Two side plates form the shin of our walking robot. They need a member between them that also reaches down to the foot. Origin at the middle of the knee axis, y along it, x toward the foot, mm.

- Side plates: |y| = 16.3 to 20, ending at x = 57.5. Slots 4.2 wide on their centre lines at x = 20.1 to 22.6, 26.4 to 29.1 and 52.2 to 55.4. A 2 × 8 screw comes in through each at x = 24.5, head at |y| = 20.
- Foot: 9 in diameter, with a slot 4.2 wide whose floor is at x = 82.5. A 2 mm screw crosses the slot at x = 79.5.
- The thigh folds to 30° from the shin, on the body side. Its frame, at y = 8.5 to 11.5, reaches 10.25 off the thigh's centre line.

At stall the foot is pushed 3.6 N fore and aft, or 4.9 N sideways, at x = 84.5. Indoor use. 120 a year.

The web keeps the sides apart and brings the foot's load up to them. It is a flat PLA truss, 4 mm thick, printed lying down so that every strut runs along the layers.

A bar and two pairs of tenons fill the sides' slots. Below them the web spreads to |y| = 19 under the plates' ends, so the foot's upward push goes into a shoulder. From there it tapers to 9 mm at the foot. A central stem and slanting struts take the sideways push. Fore and aft, the stem just above the lower tenons is the weak spot. The tenons have 0.1 mm of play on each side and don't grip, so the stem, 4.2 mm wide, carries the moment on toward the upper slots: 3.6 N × 31 mm / 11.2 mm³ = 10 MPa, about a fifth of what PLA bears along its layers.

The screws at x = 24.5 enter solid shoulders 4.5 mm deep, two diameters of thread. The 4 mm thickness leaves 1.15 mm on each side of their holes.

The folded thigh would hit the top bar, so its body side is cut away on a slope over y = 8 to 12. At the edge 1.4 mm remains, which is the web's most delicate spot.

CAD program (OpenSCAD, mm):

```openscad
// Tibia web. Lies flat: y along the knee axis, +z away from the body.

$fn = 96;

FEMUR = 42.6;
KNEE_RANGE = 60;
FIT = 0.1;
LEAD_IN = 0.4;
PILOT_D = 1.7;
CASE_TOP = 11.5;
LUG_TOP = 8.5;
HALF_W = 20.5;
YOKE_OUT = 20;
CHEEK_T = 3.7;
YOKE_IN = YOKE_OUT - CHEEK_T;
SHIN_END = 57.5;
WEB_T = 4;
TOP_BAR = [20, 22.5];
FORK_PRONG = [26.5, 29];
TENON = [52.3, 55.3];
SHIN_SCREW_X = (TOP_BAR[1] + FORK_PRONG[0]) / 2;
STEM_W = 4.2;
WEB_END = 82.5;
WEB_END_W = 9;
WEB_BAY = [[29, 13.5], [39.8, STEM_W / 2], [52, STEM_W / 2], [52, 12], [49.5, YOKE_IN], [TENON[0], YOKE_IN]];
FORK_Y = 11.8;  // the shoulder outside it takes two diameters of thread
WEB_FORK = [[TOP_BAR[1], FORK_Y], [26.7, FORK_Y], [38, 0]];
WEB_WINDOWS = [
    [[54.7, STEM_W / 2], [54.7, 14], [57.5, 14], [62.7, 6], [62.7, STEM_W / 2]],
    [[65.3, STEM_W / 2], [65.3, 6.7], [61.2, 13.4], [76, 4.6], [76, STEM_W / 2]]
];
FOOT_SCREW_X = 79.5;
EPS = 0.01;

function from_half(half) = concat(
    half,
    [for (i = [len(half) - 1 : -1 : 0]) if (half[i][1] != 0) [half[i][0], -half[i][1]]]
);

// The chamfered end of a prong that spans x[0] to x[1].
function tip(x) = [
    [x[0], YOKE_OUT - LEAD_IN],
    [x[0] + LEAD_IN, YOKE_OUT],
    [x[1] - LEAD_IN, YOKE_OUT],
    [x[1], YOKE_OUT - LEAD_IN]
];

// A hole along y.
module cross_hole(x, z, d, y0, y1) {
    translate([x, (y0 + y1) / 2, z])
        rotate([90, 0, 0])
            cylinder(d = d, h = abs(y1 - y0) + 2 * EPS, center = true);
}

module plan() {
    fork = concat(
        tip(TOP_BAR),
        [[TOP_BAR[1], YOKE_IN], [FORK_PRONG[0], YOKE_IN]],
        tip(FORK_PRONG)
    );
    heel = concat(
        tip(TENON),
        [[TENON[1], YOKE_IN], [SHIN_END + FIT, YOKE_IN],
         [SHIN_END + FIT, YOKE_OUT - 1], [SHIN_END + 1, YOKE_OUT - 1]]
    );
    difference() {
        polygon(from_half(concat(fork, WEB_BAY, heel, [[WEB_END, WEB_END_W / 2]])));
        polygon(from_half(WEB_FORK));
        for (window = WEB_WINDOWS, side = [1, -1])
            scale([1, side]) polygon(window);
        translate([FOOT_SCREW_X, 0]) circle(d = PILOT_D);
    }
}

difference() {
    linear_extrude(height = WEB_T, center = true) plan();
    cross_hole(SHIN_SCREW_X, 0, PILOT_D, -YOKE_IN, YOKE_IN);
    // clears the femur top when the knee is folded
    rotate([0, 90 - KNEE_RANGE, 0])
        translate([TOP_BAR[0], (LUG_TOP + CASE_TOP) / 2, 0])
            cube([FEMUR / 2, CASE_TOP - LUG_TOP + 1, HALF_W + 0.6], center = true);
}
```
